- Students pull the cap out of a battery housing with it, at the poolside and with wet hands.
- The cap's outer face is flat and 114 mm across. Two M4 threads, 8 mm deep, lie on its level centre line, 45 mm to each side of the axis.
- Cable fittings stand up to 24 mm out of the cap. Between them a level band stays free, from 11 mm below the centre line to 14 mm above it.
- Pull: allow 200 N along the axis, for two O-rings and the battery's drag.
- Three fingers must fit behind it. It may stand out 60 mm.
- Pool water; one a year.

The free band allows only a flat, level bow, so the handle is one profile routed from 12 mm acetal plate. Plate of that thickness stays 5 mm clear of the fittings below and 8 mm clear of those above.

Its legs are 90 mm apart on centres, which leaves 78 mm between them for three fingers. It stands 43 mm high, with 31 mm of room under the bar.

With 200 N in the middle, the 12 × 12 mm bar sees 200 × 90 / 4 = 4,500 N mm, or 17 MPa with its edges rounded, which acetal carries easily. Radii of 8 mm in the inner corners spread the stress where bar meets leg.

Wet fingers pull on the bar with up to 200 N, and square edges would bite into them. So its four long edges are rounded by 2 mm, which raises the stress only from 16 to 17 MPa. The legs' edges are rounded too, since the same cutter follows the profile on both faces and leaves out only the feet. A flat 8 mm wide remains on top for the 7 mm screw heads.

The screws run the full height of the legs, so the pull presses the acetal together instead of loading threads in plastic. An M4 × 50 screw then enters the cap by 7 mm.

The part in OpenSCAD (millimetres):

```openscad
/*
Pod handle. Its feet stand on Y = 0, the cap's outer face, and Y runs out of the cap.

Z runs up, and the cap's level centre line lies at Z = 6.
*/

$fn = 96;

CLEAR_4 = 4.5;
GRIP_R = 2;
HANDLE_PITCH = 90;
HANDLE_H = 43;
HANDLE_BAR = 12;
HANDLE_T = 12;
HANDLE_R = 8;
eps = 0.01;

out = (HANDLE_PITCH + HANDLE_BAR) / 2;
inside = (HANDLE_PITCH - HANDLE_BAR) / 2;
crook = [inside, HANDLE_H - HANDLE_BAR];

// An upright post with ball ends, as thick as the handle.
module post() {
    rotate_extrude()
        intersection() {
            hull()
                for (z = [GRIP_R, HANDLE_T - GRIP_R])
                    translate([0, z]) circle(GRIP_R);
            square([GRIP_R, HANDLE_T]);
        }
}

// A bar between two corners, with all its edges rounded.
module bar(low, high) {
    hull()
        for (x = [low[0] + GRIP_R, high[0] - GRIP_R], y = [low[1] + GRIP_R, high[1] - GRIP_R])
            translate([x, y, 0]) post();
}

// The rounded inner corner between a leg and the grip.
module crook_fillet() {
    translate([crook[0] - HANDLE_R, crook[1] - HANDLE_R, 0])
        rotate_extrude(angle = 90)
            translate([HANDLE_R, 0])
                hull() {
                    for (z = [GRIP_R, HANDLE_T - GRIP_R])
                        translate([GRIP_R, z]) circle(GRIP_R);
                    translate([GRIP_R, 0]) square([HANDLE_BAR - 2 * GRIP_R, HANDLE_T]);
                }
}

difference() {
    // easy on wet fingers
    union() {
        bar([-out, crook[1]], [out, HANDLE_H]);
        for (side = [0, 1])
            mirror([side, 0, 0]) {
                bar([inside, -2 * GRIP_R], [out, HANDLE_H]);
                crook_fillet();
            }
    }

    // the feet are cut square
    translate([-out - 1, -3 * GRIP_R, -1])
        cube([2 * out + 2, 3 * GRIP_R, HANDLE_T + 2]);

    // screw holes, right through the legs
    for (x = [-HANDLE_PITCH / 2, HANDLE_PITCH / 2])
        translate([x, -eps, HANDLE_T / 2])
            rotate([-90, 0, 0])
                cylinder(d = CLEAR_4, h = HANDLE_H + 2 * eps);
}
```
